A robotic mower of 5.5 kg is carried by this piece, which is also the hood over its nose and wheels, in sun and rain. In mm, with x forward, y across and z up from the lawn: its side rails sit on a body shell at z 165, screwed from below at (-28, ±105), (-80, ±104) and (-135, ±102); its hood covers a fender shell that crowns at z 209 over the wheels (184 across, axle at x 91 and z 92, inner faces at y ±122), screwed at (105, ±107, z 187) and (183, ±50, z 165), with locating slots 14.8 x 3.6 at (65, ±124); a deck 190 wide fills the space between the rails and ends at x -183, in front it narrows from x 60 to 164 at x 153 and ends in two prongs at x 160, and a stop button 74 wide ends at x 120; a closing piece is screwed under the grip at z 178, at (-220, ±22), (-213, ±56) and (-196, ±84). The hand pulls up with 80 N at x -223; 20,000 are needed yearly.

The pull acts 88 mm behind the rearmost rail screws, so the two arms of the loop share 80 × 0.088 = 7 Nm. Handle, rails and hood are therefore one moulding, with no joint in the arms. ASA keeps its colour and toughness in sunlight.

The section is a channel with 3 mm walls, open below, so the mould pulls straight. The closing piece turns the grip into a box. Bosses for it end at z 178, each tied in by a 2 mm rib.

The grip is about 21 mm wide, and its inner edge at x -213 leaves 30 mm to the deck's foot and more above, where the fingers go in. Three bosses in each rail take the pull into the body shell. Four more hold the hood, and two tabs find the fender's slots before the screws go in. In front, a tongue narrows to the width of the stop button and closes the gap between it and the hood.

The model, in build123d:

```python
"""Trim."""

import functools
import math
from build123d import *

CUT = Mode.SUBTRACT
KEEP = Mode.INTERSECT
SIDES = (1, -1)
WALL = 3
LEAN = math.tan(math.radians(1))  # draft of walls
TAPER = math.tan(math.radians(0.65))  # draft of bosses, tabs, ribs and the opening
BOSS = 8.5
PILOT = 3.1
SMALL_BOSS = 6.5
SMALL_PILOT = 2.3
SHOULDER_Z = 165
FRONT = [
    (0, -28, [(-12, 202.5), (60, 203), (120, 200), (165, 192), (202, 176), (228, 153), (241, 115), (245, 70), (246, 25)]),
    (45, -28, [(-12, 202), (60, 202.5), (120, 199.5), (164, 191.5), (200, 175), (226, 152), (239, 115), (243, 70), (244, 25)]),
    (86, -28, [(-12, 201), (60, 201.5), (118, 199), (160, 192), (193, 177), (219, 154), (232, 115), (236, 70), (237, 25)]),
    (110, -22, [(6, 206), (62, 207), (118, 205), (160, 197), (190, 180), (213, 155), (225, 115), (229, 70), (230, 25)]),
    (133, -13, [(23, 211), (66, 212), (118, 211), (160, 202), (188, 185), (208, 158), (217, 115), (221, 70), (223, 25)]),
    (144, -4, [(29, 209), (68, 210), (118, 209), (156, 200.5), (183, 184), (200, 159), (208, 117), (213, 70), (217, 25)]),
    (152, 6, [(34, 205.5), (70, 207), (118, 206), (152, 198), (177, 183), (191, 160), (196, 120), (204, 70), (210, 25)]),
]
FRONT_INSET = [(0, 1), (0, 1), (0, 1), (0.1, 1), (0.25, 1), (0.6, 0.85), (1, 0.6)]  # shares of a wall: across, and within the profile
FACET_Z = 150
LOOP_OUT = [(-235, 0), (-233, 35), (-225, 67), (-211, 93), (-190, 111), (-161, 120), (-120, 123), (-60, 124), (30, 124)]
LOOP_IN = [(-213, 0), (-211, 24), (-207, 48), (-198, 68), (-182, 83), (-157, 91), (-120, 94), (-60, 95), (30, 95)]
BAND_Z = (SHOULDER_Z + 0.3, 185.5)
BAND_RISE = (-100, 5)
GRIP_Z = 178
RAIL_Z, RAIL_RISE = 201.5, 0.024  # inner edge of the rails at x = 0, and its slope
DECK_HALF, DECK_FRONT_HALF, DECK_END, TONGUE_END = 95, 82, 153, 161
HOOD_EDGE = [(-24, 108), (-8, 119), (22, 131.5), (150, 131.5), (175, 128), (194, 118), (212, 98), (226, 76), (260, 70)]
HOOD_FOOT_Z = 148
TONGUE = [(200, 57), (TONGUE_END, 57), (143, 46), (126, 41), (122, 37)]
RAIL_BOSSES = [(x, side * y) for x, y in ((-28, 105), (-80, 104), (-135, 102)) for side in SIDES]
HOOD_BOSSES = [(x, side * y, z) for x, y, z in ((105, 107, 187), (183, 50, 165)) for side in SIDES]
GRIP_BOSSES = [(x, side * y) for x, y in ((-220, 22), (-213, 56), (-196, 84)) for side in SIDES]
GRIP_RIBS = [((x - 14, 1.15 * y), (x + 14, 0.85 * y)) for x, y in GRIP_BOSSES]
TAB = (65, 124, 184, 14)  # x, y, lower end and length of the hood's locating tabs


def inset(points, by):
    """The open line through points, moved to its right; by is one distance, or one for each point."""
    moved = []
    for k, (u, v) in enumerate(points):
        (u0, v0), (u1, v1) = points[max(k - 1, 0)], points[min(k + 1, len(points) - 1)]
        step = (by[k] if isinstance(by, list) else by) / math.hypot(u1 - u0, v1 - v0)
        moved.append((u + (v1 - v0) * step, v - (u1 - u0) * step))
    return moved


def both(half):
    """A half outline that starts on the centre line, with its mirror image before it."""
    return [(x, -y) for x, y in half[:0:-1]] + list(half)


def mirrored(half):
    return [*half, *((x, -y) for x, y in half[::-1])]


def spline(points):
    return Edge.make_spline([Vector(p) for p in points], parameters=list(range(len(points))))


def lines(*points):
    return [Edge.make_line(a, b) for a, b in zip(points, points[1:])]


def horseshoe(half, z, by=0.0, rise=0.0, on_to=None):
    """A closed outline at height z, round at the tail and square at the front."""
    by = by[:0:-1] + by if isinstance(by, list) else by
    points = inset(both(half), by)
    points = [(half[-1][0] if k in (0, len(points) - 1) else x, y) for k, (x, y) in enumerate(points)]
    points = [(x, y, z + rise * x) for x, y in points]
    tail = [(x, side * y, z + rise * x) for side in SIDES for x, y in (on_to or [])[::side]]
    return Wire([spline(points), *lines(points[-1], *tail, points[0])])


def prism(points, low, high, plane=Plane.XY):
    """The polygon on that plane, drawn out along the plane's normal."""
    face = Face(Wire.make_polygon([plane.from_local_coords((u, v, low)) for u, v in points]))
    return Solid.extrude(face, plane.z_dir * (high - low))


def slab(x0, x1, y0, y1, z0, z1):
    (x0, x1), (y0, y1), (z0, z1) = sorted((x0, x1)), sorted((y0, y1)), sorted((z0, z1))
    return Solid.make_box(x1 - x0, y1 - y0, z1 - z0, Plane((x0, y0, z0)))


def tray(x0, x1, y0, y1, r, z0, z1, slope=LEAN):
    """A rounded block whose outline is given at z0 and draws in toward z1; r is one radius, or one for each end."""
    def outline(z, by):
        a, b, c, d = x0 + by, x1 - by, min(y0, y1) + by, max(y0, y1) - by
        corners = Face(Wire.make_polygon([(a, c, z), (b, c, z), (b, d, z), (a, d, z)]))
        for x, radius in zip((a, b), r if isinstance(r, tuple) else (r, r)):
            if radius:
                corners = corners.fillet_2d(max(radius - by, 0.3), [v for v in corners.vertices() if abs(v.X - x) < 1e-6])
        return corners.outer_wire()
    return Solid.make_loft([outline(z0, 0), outline(z1, slope * abs(z1 - z0))], ruled=True)


def post(x, y, root, tip, d, slope=TAPER):
    """A round boss or bore along z, d across at its tip and wider toward its root."""
    plane = Plane((x, y, root), x_dir=(1, 0, 0), z_dir=(0, 0, tip - root))
    return Solid.make_cone(d / 2 + slope * abs(tip - root), d / 2, abs(tip - root), plane) if slope else Solid.make_cylinder(d / 2, abs(tip - root), plane)


def pilot(x, y, mouth, end, d=PILOT):
    """The cored hole of a thread-forming screw, d across where the screw grips."""
    slope = math.tan(math.radians(0.55))
    return post(x, y, mouth, end, d - 2 * slope * (abs(end - mouth) - 6), slope)


def rib(a, b, root, tip, t=1.6):
    """A drafted rib from a to b in plan, t thick at its tip."""
    grow, length = TAPER * abs(tip - root), math.dist(a, b)
    place = Location((*a, 0), math.degrees(math.atan2(b[1] - a[1], b[0] - a[0])))
    return tray(-grow, length + grow, -t / 2 - grow, t / 2 + grow, 0, root, tip, TAPER).moved(place)


def below(z, x0=-400, x1=400):
    return slab(x0, x1, -300, 300, -100, z)


def pair(shape):
    return [shape, shape.mirror(Plane.XZ)]


@functools.cache
def front(d):
    """Hood and fenders, d inside the hood's surface."""
    def section(k, side):
        (y, foot, points), (across, within) = FRONT[k], FRONT_INSET[k]
        facet = inset([(foot, FACET_Z), points[0]], d * within * (1.15 if k > 2 else 1))
        top = inset([(points[0][0] - 1, points[0][1]), *points], d * within)[1:]
        run = (facet[1][0] - facet[0][0]) / (facet[1][1] - facet[0][1])
        top[0] = (facet[0][0] + run * (top[0][1] - facet[0][1]), top[0][1])
        place = lambda x, z: (x, side * (y - d * across + (205 - z) * LEAN * (k == len(FRONT) - 1)), z)
        top = [place(*p) for p in top[:-1]] + [place(top[-1][0], 25)]
        return Wire([spline(top), *lines(top[-1], place(facet[0][0] - 3, 25), place(*facet[0]), top[0])])
    with BuildPart() as body:
        add(Solid.make_loft([section(k, side) for k, side in ((2, -1), (1, -1), (0, 1), (1, 1), (2, 1))]))
        for side in SIDES:
            add(Solid.make_loft([section(k, side) for k in (2, 3, 4)]))
            add(Solid.make_loft([section(k, side) for k in (4, 5, 6)]))
    return body.part


def deck_plan(by):
    """The deck's outline from the fenders to the tips of its two prongs."""
    return [(60, DECK_HALF - by), (DECK_END - by, DECK_FRONT_HALF - by), (TONGUE_END - by, TONGUE[0][1] - 1)]


@functools.cache
def loop_body(d):
    """Handle loop and side rails before the opening is cut, d inside their surface."""
    return Solid.make_loft([horseshoe(LOOP_OUT, 150, d - 0.4), horseshoe(LOOP_OUT, BAND_Z[1] - d / 2, d + 0.8),
                            horseshoe(LOOP_IN, RAIL_Z - d, d / 3 - 2, RAIL_RISE)], ruled=True)


def loop_opening(d):
    """The opening of the trim for hand and deck, d larger all round."""
    return Solid.make_loft([horseshoe(LOOP_IN, z, -d - (z - GRIP_Z) * TAPER, on_to=deck_plan(-d - (z - GRIP_Z) * TAPER)) for z in (140, 225)], ruled=True)


def tongue(by=0.0):
    return prism(mirrored([(x - by * (x < 200), y + by) for x, y in TONGUE]), 100, 240)


def tab(root, tip, more=0.0):
    x, y, _, length = TAB
    return pair(tray(x - length / 2 - more, x + length / 2 + more, y - 1.4 - more, y + 1.4 + more, 0, root, tip, 0 if more else TAPER))


def under_band(more=0.0):
    low, (x, rise), nose = BAND_Z[0] + more, BAND_RISE, LOOP_OUT[0][0] - 40
    return prism([(100, 100), (100, low), (x, low), (nose, low + rise * (nose - x) / (LOOP_OUT[0][0] - x)), (nose, 100)], -200, 200, Plane.XZ)


with BuildPart() as channel:
    add(loop_body(WALL))
    add(loop_opening(WALL) - below(GRIP_Z), mode=CUT)
with BuildPart() as bosses:
    add([post(x, y, 200, SHOULDER_Z, BOSS - 0.5) for x, y in RAIL_BOSSES])
    add([post(x, y, 200, GRIP_Z, SMALL_BOSS) for x, y in GRIP_BOSSES])
    add([rib(a, b, 200, GRIP_Z, 2) for a, b in GRIP_RIBS])
    add(loop_body(WALL / 2), mode=KEEP)
    add(loop_opening(WALL / 2), mode=CUT)
with BuildPart() as pegs:
    add([post(x, y, 215, z, BOSS - 0.5) for x, y, z in HOOD_BOSSES])
    add(tab(215, TAB[2]))
    add(front(WALL / 2), mode=KEEP)
with BuildPart() as trim:
    add(front(0))
    add(prism(mirrored(HOOD_EDGE), HOOD_FOOT_Z, 230), mode=KEEP)
    add(loop_body(0))
    add(under_band(), mode=CUT)
    add(front(WALL), mode=CUT)
    add(channel.part, mode=CUT)
    add(loop_opening(0) - tongue(), mode=CUT)
    add([bosses.part, pegs.part])
    add([pilot(x, y, SHOULDER_Z, 200) & loop_body(2.4) for x, y in RAIL_BOSSES], mode=CUT)
    add([pilot(x, y, GRIP_Z, 200, SMALL_PILOT) & loop_body(2.4) for x, y in GRIP_BOSSES], mode=CUT)
    add([pilot(x, y, z, 215) & front(2.4) for x, y, z in HOOD_BOSSES], mode=CUT)

result = trim.part
```
